A drone's electronics need an open frame that holds them and guards them from other struts in a crash. Five a year. Datum: middle of the underside, y along the strut, z up.

- Below: two clamps, 28 x 8 mm, at y = ±26.5. Their M3 screws come up at x = ±9.5 and end at z = 4.3; the nuts belong here.
- Inside: a 38 x 51 x 1.6 mm board on M3 threads at x = ±15, y = ±21.5, clear of those screws. The stack on it ends 23.5 mm above the board's underside. Its autopilot has plugs on all four sides.
- Two wiring plugs leave each long side of the board at y = ±7.25. Each is 10.2 mm wide, lies level with the board's top and reaches x = 28.5. They must be tied down.
- A supply plug, 16 mm along x, 8 mm along y and 15.6 mm high, has its back at (22, 15, -11). It is pulled apart by hand.

The plugs need access all round, so I guard the stack with an arch at each end and leave the sides open. Arches, ledges and a hanging lug in one piece suit sintered PA12: no supports, no weak layers in the posts, no tool for five a year.

The floor is 3 mm thick with 8 mm rails round a window. Four bosses lift the board to z = 6, above the screw ends, and hold M3 inserts. The stack then ends at z = 29.5, and the arches' undersides are at 32, with the tops at 35. Their posts are 4.5 x 4 mm, with gussets at the roof. The clamp nuts sit in hexagonal pockets 1.6 mm deep, so they can't turn.

On each side a ledge 24.7 mm wide is level with the board's top, and one cable tie round it holds both plugs. The supply plug lies against a lug on a post, under another tie. A 1.2 mm heel stands behind it.

The part in build123d (millimetres):

```python
"""Cage. An open floor with an arch at each end, which guards the autopilot."""

from build123d import *

M3_HOLE = 3.4
INSERT_D = 4
INSERT_L = 4
M3_TRAP = 5.8
CAGE_W, CAGE_L, CAGE_H, CAGE_FLOOR = 40, 60, 35, 3
RAIL_W, CORNER_W, CORNER_T, ARCH_T, GUSSET = 8, 4.5, 4, 3, 4
WINDOW_CORNER, ARCH_BEVEL, CAGE_EDGE = 3, 2, 1
BOSS_D, BOSS_H = 8, 3
STACK_W, STACK_L = 30, 43  # the stack's standoffs stand beyond the autopilot's ends, where a driver reaches the screws on top of them
SADDLE_X = 9.5
SADDLE_Y = 26.5
NUT_SINK = 1.6
BOARD_T = 1.6
OUTLET_PITCH = 14.5
XT30_W = 10.2
LEDGE_W = OUTLET_PITCH + XT30_W
LEDGE_T = 2
LEDGE_FROM = 19.4
LEDGE_TO = 26
BOARD_Z = CAGE_FLOOR + BOSS_H
XT60_W = 15.6
XT60_T = 8
XT60_AT = (22, 15, -11)  # its back, from the cage's origin
LUG_T = 3
LUG_L = 7.5
LUG_POST = 5
LUG_HEEL = 1.2
ON = (Align.CENTER, Align.CENTER, Align.MIN)
SADDLE_SCREWS = [(x, y) for y in (-SADDLE_Y, SADDLE_Y) for x in (-SADDLE_X, SADDLE_X)]
STACK_HOLES = [(x * STACK_W / 2, y * STACK_L / 2) for y in (-1, 1) for x in (-1, 1)]

inner, roof = CAGE_W / 2 - CORNER_W, CAGE_H - ARCH_T
with BuildPart() as cage:
    with BuildSketch():
        Rectangle(CAGE_W, CAGE_L)
        RectangleRounded(CAGE_W - 2 * RAIL_W, CAGE_L - 2 * RAIL_W, WINDOW_CORNER, mode=Mode.SUBTRACT)
    extrude(amount=CAGE_FLOOR)
    for face in (CAGE_L / 2 - CORNER_T, -CAGE_L / 2):
        with BuildSketch(Plane.XZ.offset(face)) as arch:
            Rectangle(CAGE_W, CAGE_H, align=(Align.CENTER, Align.MIN))
            chamfer(arch.vertices().group_by(Axis.Y)[-1], ARCH_BEVEL)
            Polygon((inner, 0), (inner, roof - GUSSET), (inner - GUSSET, roof), (GUSSET - inner, roof), (-inner, roof - GUSSET), (-inner, 0), align=None, mode=Mode.SUBTRACT)
        extrude(amount=CORNER_T)
    fillet(cage.edges().filter_by(Axis.Z).filter_by(lambda e: abs(e.center().X) > CAGE_W / 2 - 0.1 and abs(e.center().Y) > CAGE_L / 2 - 0.1), CAGE_EDGE)
    with Locations(*STACK_HOLES):
        Cylinder(BOSS_D / 2, BOARD_Z, align=ON)
    for side in (-1, 1):  # ledges under the looms' plugs
        top = BOARD_Z + BOARD_T
        with BuildSketch(Plane.XZ):
            Polygon(*[(side * x, z) for x, z in ((LEDGE_FROM, 0), (LEDGE_FROM + LEDGE_T, 0), (LEDGE_FROM + LEDGE_T, top - LEDGE_T), (LEDGE_TO, top - LEDGE_T),
                                                 (LEDGE_TO, top), (LEDGE_FROM, top))[::side]], align=None)
        extrude(amount=LEDGE_W / 2, both=True)
    back, face, foot = XT60_AT[0], XT60_AT[1] + XT60_T / 2, XT60_AT[2] - XT60_W / 2
    with Locations((back, face + LUG_T, foot)):  # the supply plug's post and lug
        Box(LUG_POST, LUG_T + LUG_HEEL, CAGE_FLOOR - foot, align=(Align.MAX, Align.MAX, Align.MIN))
        Box(LUG_L, LUG_T, XT60_W, align=(Align.MIN, Align.MAX, Align.MIN))
    with Locations(*[(x, y, BOARD_Z) for x, y in STACK_HOLES]):  # seats of the standoffs' inserts
        CounterBoreHole(M3_HOLE / 2, INSERT_D / 2, INSERT_L + 1, BOARD_Z)
    with Locations(*SADDLE_SCREWS):
        Cylinder(M3_HOLE / 2, BOARD_Z, align=ON, mode=Mode.SUBTRACT)
    with BuildSketch(Plane.XY.offset(CAGE_FLOOR)):  # pockets for the saddles' nuts
        with Locations(*SADDLE_SCREWS):
            RegularPolygon(M3_TRAP / 2, 6, major_radius=False)
    extrude(amount=-NUT_SINK, mode=Mode.SUBTRACT)

result = cage.part
```
